This cover closes the right part of a machine frame's front opening, beside a control box. It must come off alone, with the box left in place.

Datum: the middle of the opening, on the frame's outer face.

- Opening 934 x 249 mm between tubes whose corners are rounded to 6 mm.
- A fixed panel already covers the opening up to x = -125.
- The control box ends at x = -100. Its back stands 2.3 mm off the frame.
- M6 threads, flush with the frame, at x = 455, z = ±112.5.
- A rating plate is riveted on with four 3.2 mm rivets, 158 x 108 mm apart, centred at x = 134, z = -7.5.
- It keeps out spatter and carries no load.
- 40 a year.

With threads only at the right, the left edge needs another hold. The box gives it: the panel reaches to x = -124 and so tucks 24 mm behind the box. A 1.5 mm sheet in the 2.3 mm gap leaves about 0.75 mm before paint, enough to slide and too little to flap.

To remove it, take out two screws, slide it 24 mm to the right and lift it away. A 1 mm seam separates it from the fixed panel.

It is DC01 sheet, laser-cut flat and powder-coated, 598 x 263 mm. It laps the opening by 7 mm at the top, bottom and right, because the first 6 mm of each tube are corner radius and give no flat seat. Holes of 7 mm leave the M6 screws play for a welded frame. The four rivet holes are 3.3 mm.

CAD program (CadQuery, mm):

```python
"""Front panel. Its left end slides in between the rails and the box's back.

Drawn flat: y is the brief's z, and the face z = 0 lies on the frame, with the outside toward +z.
"""

import cadquery as cq

INCH = 25.4
LOOSE = {5: 6, 6: 7}  # clearance holes over threads in the welded frame
GA16 = 1.52


def grid(dx, dy):
    return [(-dx / 2, -dy / 2), (dx / 2, -dy / 2), (dx / 2, dy / 2), (-dx / 2, dy / 2)]


FRAME_L = 1080
FRAME_H = 500
TUBE = 2.875 * INCH
FLOOR_GAP = 105  # under the lower rails
LOWER_TOP, UPPER_BOTTOM = FLOOR_GAP + TUBE, FRAME_H - TUBE
LONG_RAIL = FRAME_L - 2 * TUBE
TAB_HOLE = 12
STRAP_L = UPPER_BOTTOM - LOWER_TOP
OPENING_Z = (UPPER_BOTTOM + LOWER_TOP) / 2
PANEL_LAP, PANEL_R, PANEL_SCREW = 7, 3, 6
PANEL_H = STRAP_L + 2 * PANEL_LAP
PANEL_SPLIT, PANEL_SEAM = -125, 1  # the front is split behind the box, so that its right part comes off alone
RATING_W = 172
RATING_H = 122
RATING_AT = (134, 295)
RIVET_HOLE = 3.3
RIVET_IN = 7
RIVETS = grid(RATING_W - 2 * RIVET_IN, RATING_H - 2 * RIVET_IN)


def panel(opening, left=None, right=None, thickness=GA16):
    """It laps the opening all round, or ends at the x that is given."""
    left, right = left or -opening / 2 - PANEL_LAP, right or opening / 2 + PANEL_LAP
    return (
        cq.Workplane("XY", origin=((left + right) / 2, 0, 0))
        .box(right - left, PANEL_H, thickness, centered=(True, True, False))
        .edges("|Z")
        .fillet(PANEL_R)
        .faces(">Z")
        .workplane(origin=(0, 0, 0))
        .pushPoints(grid(opening - 2 * TAB_HOLE, STRAP_L - 2 * TAB_HOLE))
        .hole(LOOSE[PANEL_SCREW])
    )


front = (
    panel(LONG_RAIL, left=PANEL_SPLIT + PANEL_SEAM)
    .faces(">Z")
    .workplane(origin=(0, 0, 0))
    .pushPoints([(RATING_AT[0] + u, RATING_AT[1] + v - OPENING_Z) for u, v in RIVETS])
    .hole(RIVET_HOLE)
)

result = front
```
